- Mounts four steel-blade aerials on a satellite's rear hatch: rolled up for launch, then springing straight outward.
- Datum: centre of the hatch's outer face; z points away from the satellite.
- Blades: 6 wide. Each tied roll is 25 across and centred 35 from the middle, one on each of the four half-axes.
- Feed: blade and solder tag are clamped together by an M2 screw at z 3.5. This point is 18.7 out along the half-axis and 12.5 to its side, at (-12.5, 18.7) and at each further quarter turn, where the hatch has a slot for the tag.
- Blades must stay insulated from each other and from the body.
- Hatch screws: M2.5, reaching 6.4 out of the hatch at (5, 16) and at each further quarter turn.
- Tie cords, 0.4 thick, leave the hatch through 3 mm holes at (0, ±6.5); each goes round one roll.
- The satellite's rear feet are 8.5 high; nothing may stand past them.
- 2 a year.

Acetal insulates the blades and mills cleanly, so two a year need no mould.

The hub is a cross with arms 25 wide, the same as a roll. Each blade therefore lies flat on its arm's side and runs straight into its roll without a kink. The arms are 7 high for a 6 wide blade. A lid of 1.2 brings the whole to 8.2, which is 0.3 below the feet. The lid's arms reach 48 out, and the rolls end at 47.5, so they are covered.

An M2 thread in plastic would creep under the clamped contact. Each arm has a 3 mm hole, 5.5 deep, for a brass insert on which blade and tag are clamped.

The cords come up inside an 18 bore, which clears both hatch holes. Four 3.5 holes lead them out along the diagonals, between the arms, to the rolls. Four 2.5 holes take the hatch screws.

The part in OpenSCAD (millimetres):

```openscad
// Antenna deck.

$fn = 96;

POINT = 0.3;
REEL_R = 12.5;
TAPE_SCREW_V = 18.7;
TAPE_SCREW_DEPTH = 5.5;
INSERT_D = 3;
HUB_V = 22.4;
HUB_H = 7;
HUB_BORE = 18;
HUB_R = 2.5;
HUB_WAY = 3.5;
LID_W = 30;
LID_V = 48;
LID_T = 1.2;  // the antenna deck stays below the rear feet
HUB_SCREWS = [[5, 16], [-16, 5], [-5, -16], [16, -5]];
HUB_CORNER = sqrt(2) * (REEL_R + HUB_R);  // along a diagonal, to the centre of the round between two arms
eps = 0.01;

module drilled(d, depth) {
    rotate_extrude()
        polygon([[0, eps], [0, -depth - POINT * d], [d / 2, -depth], [d / 2, eps]]);
}

module cross(reach, width, corner) {
    offset(r = -HUB_R) offset(delta = HUB_R)
        for (angle = [0, 90])
            rotate(angle)
                offset(r = corner)
                    square([2 * (reach - corner), width - 2 * corner], center = true);
}

difference() {
    union() {
        linear_extrude(HUB_H)
            cross(HUB_V, 2 * REEL_R, 0.5);
        // the lid over the four rolls
        translate([0, 0, HUB_H])
            linear_extrude(LID_T)
                cross(LID_V, LID_W, REEL_R);
    }

    translate([0, 0, -eps])
        cylinder(d = HUB_BORE, h = HUB_H + eps);

    for (at = HUB_SCREWS)
        translate([at[0], at[1], -eps])
            cylinder(d = 2.5, h = HUB_H + LID_T + 2 * eps);

    for (k = [0:3]) {
        rotate(90 * k)
            translate([-REEL_R, TAPE_SCREW_V, HUB_H / 2])
                rotate([0, -90, 0])
                    drilled(INSERT_D, TAPE_SCREW_DEPTH);
        rotate(45 + 90 * k)
            translate([HUB_CORNER, 0, HUB_H / 2])
                rotate([0, 90, 0])
                    drilled(HUB_WAY, HUB_CORNER - HUB_BORE / 4);
    }
}
```
